One shaft links the force selector of a hardness tester: an outside knob, a detent wheel and two cams must turn together and keep their angles to each other. From the middle of its bracket, the 12 mm bearing bores lie in two 9 mm cheeks with outer faces at ±32 mm; the cams, with 12 mm bores, have hubs from 32.2 to 40.2 mm on both sides and lobes on to 47.2 mm; the detent wheel's hub, with the same bore, lies from -13 to -5 mm; and the knob's 8 mm socket begins at +47.5 mm. A parked weight presses a cam with 24.5 N × 97.5 / 31 = 77 N at 44.3 mm, the detent resists with 0.22 N m, and the assembled selector enters the frame sideways through a window that reaches to ±59 mm; 1,000 a year.

Since cams and detent wheel all have 12 mm bores, most of the shaft is one plain diameter, on which they slide from either end. It is C45 bright bar, ground centreless to 11.96 mm, for 0.04 mm of play in the cheeks.

Strength does not decide the size. At the cross hole in the cam's hub the load gives 77 N × 8.1 mm / 96 mm³ = 6.5 MPa.

Three 3 mm cross holes, at ±36.2 and -9 mm, take spring pins through the middle of each hub. They are drilled in the same set-up as the flat for the knob's set screw, so knob, detent and cams agree without adjustment.

The left end is flush with its cam at -47.2 mm. On the right the shaft steps down to 7.96 mm at 47.5 mm, which gives the knob's socket a shoulder. This end stops at 58 mm and so passes the window; the knob is plugged on later from outside. The flat covers the last 5 mm.

CAD program (FreeCAD, mm):

```python
"""Selector shaft."""

import FreeCAD as App
import Part
from FreeCAD import Vector

RUN = 0.04
FLOAT = 0.2
BREAK = 0.5
PLUG_D = 8
PLUG_X = (47.5, 58)
PLUG_FLAT = 3
INSERT_NOSE_X = 53
SELECTOR_D = 12
YOKE_W = 64
LOBE_T = 7
LOBE_HUB = (22, 8)
LOBE_PIN = (3, 20)
DETENT_WHEEL_T = 10
RIGHT = Vector(1, 0, 0)

LOBE_X = YOKE_W / 2 + FLOAT
DETENT_X = -LOBE_HUB[1] - DETENT_WHEEL_T / 2
LOBE_PIN_X, SELECTOR_ENDS = LOBE_X + LOBE_HUB[1] / 2, (-LOBE_X - LOBE_HUB[1] - LOBE_T, PLUG_X[1])
SELECTOR_PINS = LOBE_PIN_X, -LOBE_PIN_X, DETENT_X + LOBE_HUB[1] / 2  # through both cams and the detent wheel

left, right = SELECTOR_ENDS

body = Part.makeCylinder((SELECTOR_D - RUN) / 2, PLUG_X[0] - left, Vector(0, 0, left))
body = body.makeChamfer(BREAK, [e for e in body.Edges if isinstance(e.Curve, Part.Circle)])

plug = Part.makeCylinder((PLUG_D - RUN) / 2, right - PLUG_X[0], Vector(0, 0, PLUG_X[0]))
plug = plug.makeChamfer(
    BREAK,
    [e for e in plug.Edges if isinstance(e.Curve, Part.Circle) and e.CenterOfMass.z > right - BREAK],
)

shaft = body.fuse(plug).removeSplitter()

flat = Part.makeBox(
    PLUG_D - PLUG_FLAT, PLUG_D, right - INSERT_NOSE_X,
    Vector(PLUG_FLAT, -PLUG_D / 2, INSERT_NOSE_X),
)
shaft = shaft.cut(flat)

for x in SELECTOR_PINS:
    pin = Part.makeCylinder(LOBE_PIN[0] / 2, SELECTOR_D, Vector(-SELECTOR_D / 2, 0, x), RIGHT)
    shaft = shaft.cut(pin)

result = shaft.removeSplitter()
Part.show(result)
```
